A rotary table's handwheel carries a 56 mm dial with a line every 1.5°, each worth one minute of arc at the table, and a fixed scale beside it must let the user read 20 seconds or finer. That scale sits on the worm's sleeve, and is also the grip by which the sleeve is turned by hand to swing the worm out of mesh. From the face of the sleeve's 44 mm flange, a round nose of 31.96 mm diameter stands out 10 mm, a 28 mm collar turning with the worm reaches on to 20 mm, and the dial begins at 20.3 mm; coolant and oily hands reach it, and 600 a year are made.

Thirteen lines, 2.75° apart, read against the dial. Each space is 10 seconds short of two minutes, so the line that coincides gives the reading in 10-second steps. One step is 0.25°, or 0.12 mm on the 56 mm drum. Spacing the lines near two minutes instead of one sets them 1.3 mm apart, which is easier to read.

The drum matches the dial's diameter and ends 0.3 mm from it, so the lines nearly meet. The 32 mm bore runs right through: it fits the sleeve's nose, then covers the turning collar with 2 mm to spare all round.

Behind the drum the ring drops to a 44 mm neck. Its 6 mm wall takes two M5 set screws, 6 mm long, without their standing out. They sit 140° apart and push the far side of the bore against the nose, so the ring can't rock when the hand turns it.

It is turned from free-cutting bar, engraved and satin chromed.

The model, in build123d:

```python
"""Vernier ring. z runs along the worm toward the dial, and the face of the sleeve's flange lies at z = 100."""

from math import dist
from build123d import *

EDGE = 0.5  # broken edges
TEETH = 90
NOSE_D = 32
NECK_D = 44
FLANGE_X = 100
DRUM_X = 110
DIAL_X = 120
DIAL_D = 56
VERNIER_SCREWS = (-70, 70)
TICK_W, TICK_DEEP = 0.17, 0.15
MINUTE = 360 / (360 / TEETH * 60)
VERNIER_TICKS = [(n * (2 - 1 / 6) * MINUTE, 6 if n % 6 == 0 else 4) for n in range(-6, 7)]  # 10 seconds
UP = (Align.CENTER, Align.CENTER, Align.MIN)


def chamfered(corners):
    """Corners (r, z) or (r, z, chamfer) as plain points."""
    points = []
    for n, (r, z, *size) in enumerate(corners):
        for other in (corners[n - 1], corners[(n + 1) % len(corners)]) if size else ():
            share = size[0] / dist((r, z), other[:2])
            points.append((r + (other[0] - r) * share, z + (other[1] - z) * share))
        if not size:
            points.append((r, z))
    return points


def turned(corners):
    with BuildPart() as body:
        with BuildSketch(Plane.XZ):
            Polygon(*chamfered(corners), align=None)
        revolve(axis=Axis.Z)
    return body.part


def radial(angle, r, z):
    """A place on a round face, with its z pointing outward."""
    return Rot(0, 0, angle) * Pos(r, 0, z) * Rot(0, 90, 0)


def ticks(d, z, way, scale):
    """V grooves on diameter d, from the edge at z."""
    grooves = []
    for angle, length in scale:
        with BuildPart(mode=Mode.PRIVATE) as groove:
            with BuildSketch(Plane.XY.offset(z)):
                Polygon((d / 2 - TICK_DEEP, 0), (d / 2 + TICK_DEEP, -TICK_W), (d / 2 + TICK_DEEP, TICK_W), align=None)
            extrude(amount=way * length)
        grooves.append(Rot(0, 0, angle) * groove.part)
    return grooves


VERNIER = [(NOSE_D / 2, FLANGE_X, EDGE), (NECK_D / 2, FLANGE_X, EDGE), (NECK_D / 2, DRUM_X), (DIAL_D / 2, DRUM_X, EDGE), (DIAL_D / 2, DIAL_X), (NOSE_D / 2, DIAL_X, EDGE)]
VERNIER_SCREW_X = (FLANGE_X + DRUM_X) / 2

with BuildPart() as vernier:
    add(turned(VERNIER))
    with Locations(*[radial(angle, 0, VERNIER_SCREW_X) for angle in VERNIER_SCREWS]):
        Cylinder(5 / 2, NECK_D, align=UP, mode=Mode.SUBTRACT)  # M5
    add(ticks(DIAL_D, DIAL_X, -1, VERNIER_TICKS), mode=Mode.SUBTRACT)

result = vernier.part
```
